A hose reel turns in two pillow blocks above a steel deck. Design the support under each block.

Heights are from the deck's top. The reel's axis is at 422 mm. The block's base lies 57.2 below the axis, is 206 long and 60 wide, and takes two M16 bolts 159 apart across the axis. A 50 mm tube runs under the deck along the base's long direction.

The heavier end puts 2 kN on its support. The reel drive's torque arm also pulls on a separate 4 mm web, which will fill the space under the block. At the drive's slipping torque this makes a tipping moment of 600 N m in the plane of the web. The hose comes in wet and drips. Make 120 a year.

The load is small and the height is what has to be bridged, so one strip of 5 mm S235, 60 wide like the block's base, is laser cut and folded twice into a bridge. It is 364.8 high, which is 422 less the block's 57.2.

The top is 250 between the middle lines of its legs. That leaves the 206 base on flat metal between the bends. Two 17.5 holes take the M16 bolts.

The legs splay by 6° and stand about 326 apart at the deck. The tipping moment then loads each foot with 600 / 0.326 = 1.8 kN; upright legs 250 apart would see 2.4 kN. The feet land over the deck tube and are welded there, and paint keeps off the drips. The straight inner faces let the web be welded in from one side.

The model, in OpenSCAD:

```openscad
// Reel stand.

$fn = 96;

STATION_H = 1800;
TUBE = 50;
DECK_T = 3;
PANEL_H = 900;
DECK_Z = STATION_H - PANEL_H + TUBE + DECK_T;
REEL_Z = 1375;
PILLOW_H = 57.2;  // UCP210
PILLOW_BOLTS = 159;
STAND_W = 60;
STAND_TOP = 250;
STAND_T = 5;
STAND_SPLAY = 6;
CLEAR = 17.5;  // M16
BEND_R = 6;  // inside radius
eps = 0.01;

function way(degrees) = [cos(degrees), sin(degrees)];

function arc(centre, r, from, to, steps = 24) =
    [for (k = [0 : steps]) centre + r * way(from + (to - from) * k / steps)];

STAND_H = REEL_Z - PILLOW_H - DECK_Z;
STAND_LEG = way(STAND_SPLAY - 90);
STAND_KNEE = [STAND_TOP / 2, STAND_H - STAND_T / 2];

// The point at that height on the middle line of a stand's leg.
function down_the_leg(height) =
    STAND_KNEE + STAND_LEG * (STAND_KNEE.y - height) / -STAND_LEG.y;

// Half the section of the bent sheet, from the middle of the top to the foot.
module half_section() {
    foot = down_the_leg(STAND_T / 2 * STAND_LEG.x);
    across = way(STAND_SPLAY) * STAND_T / 2;
    mean = BEND_R + STAND_T / 2;
    centre = STAND_KNEE - [mean * tan((90 - STAND_SPLAY) / 2), mean];

    polygon(concat(
        [[-eps, STAND_H]],
        arc(centre, BEND_R + STAND_T, 90, STAND_SPLAY),
        [foot + across, foot - across],
        arc(centre, BEND_R, STAND_SPLAY, 90),
        [[-eps, STAND_H - STAND_T]]
    ));
}

module stand() {
    difference() {
        rotate([90, 0, 90])
            linear_extrude(STAND_W, center = true)
                union() {
                    half_section();
                    mirror([1, 0]) half_section();
                }
        for (y = [-PILLOW_BOLTS / 2, PILLOW_BOLTS / 2])
            translate([0, y, STAND_H - STAND_T - eps])
                cylinder(d = CLEAR, h = STAND_T + 2 * eps);
    }
}

stand();
```
